- Needed: 120 a year, for the first reduction of a robot's waist drive.
- Mates with a 25-tooth pinion of module 2.5, 20° pressure angle, 153.75 mm from the gear's axis.
- Sits on a hollow shaft's flange (datum, z = 0), on a spigot of 106.96 mm, with six M8 threads on a 128 mm circle.
- Room: a round pocket of 256 mm; a cover lies at z = 31.
- Torque at the gear: 111 N m rated, 278 N m peak, in both directions.
- Speed: about 500 rpm. It runs in grease.
- Play must stay small, as it shows at the end of a 2 m arm.

The centre distance settles the teeth: 2 x 153.75 / 2.5 - 25 = 98. Their tips stand at 250 mm, 3 mm inside the pocket.

The blank is turned from 42CrMo4, hobbed and hardened. At peak the tooth force is 278 / 0.1225 = 2,270 N. On a 25 mm face, with a form factor near 0.45, that bends the root with about 80 MPa. The width therefore serves wear and steady running more than strength. Each tooth is thinned by 0.12 mm, enough to turn freely without much play.

A recess of 200 mm, 10 mm deep, leaves a 15 mm web. The M8 heads are 8 mm high and disappear in it, so nothing stands above the gear's face. About 19 mm of rim remains under the tooth roots.

The 107 mm bore centres the gear on its spigot; the six 9 mm holes only clamp it. The bore's 0.5 mm lead-in lies at z = 0, where the spigot enters. A sharp edge there could ride on any radius in the flange's corner and hold the gear off its face; the chamfer clears a radius of up to 0.5 mm.

The part in CadQuery (millimetres):

```python
"""Centre gear."""

import math
import cadquery as cq

MODULE = 2.5
WHEEL_TEETH = 98
BACKLASH = 0.12
WHEEL_WIDTH = 25
WHEEL_BORE = 107
WHEEL_CIRCLE = 128
WHEEL_WEB = 15
CLEAR = {3: 3.4, 4: 4.5, 5: 5.5, 6: 6.6, 8: 9, 10: 11, 12: 13.5, 16: 17.5, 20: 22}


def polar(r, angle):
    return r * math.cos(math.radians(angle)), r * math.sin(math.radians(angle))


def gear_outline(teeth):
    """Involute teeth of 20 degrees, the first on +x."""
    pitch = MODULE * teeth / 2
    base, tip, root = pitch * math.cos(math.radians(20)), pitch + MODULE, pitch - 1.25 * MODULE
    involute = lambda r: math.degrees(math.tan(math.acos(base / r)) - math.acos(base / r))
    half = lambda r: math.degrees((math.pi * MODULE / 2 - BACKLASH) / (2 * pitch)) + involute(pitch) - involute(r)
    outline = cq.Workplane("XY").moveTo(*polar(root, -half(root)))
    for k in range(teeth):
        middle = 360 * k / teeth
        if k > 0:
            outline = outline.lineTo(*polar(root, middle - half(root)))
        outline = (
            outline
            .threePointArc(polar(pitch, middle - half(pitch)), polar(tip, middle - half(tip)))
            .lineTo(*polar(tip, middle + half(tip)))
            .threePointArc(polar(pitch, middle + half(pitch)), polar(root, middle + half(root)))
        )
    return outline.close()


gear = gear_outline(WHEEL_TEETH).extrude(WHEEL_WIDTH)
gear = gear.faces(">Z").workplane(origin=(0, 0, 0)).circle(200 / 2).cutBlind(WHEEL_WEB - WHEEL_WIDTH)
gear = gear.faces("<Z").workplane(origin=(0, 0, 0)).hole(WHEEL_BORE)
# the spigot enters at z = 0, and the lead-in clears the flange's corner
gear = gear.edges(cq.selectors.NearestToPointSelector((0, 0, 0))).chamfer(0.5)
gear = (
    gear.faces("<Z").workplane(origin=(0, 0, 0))
    .polarArray(WHEEL_CIRCLE / 2, 0, 360, 6)
    .hole(CLEAR[8])
)

result = gear
```
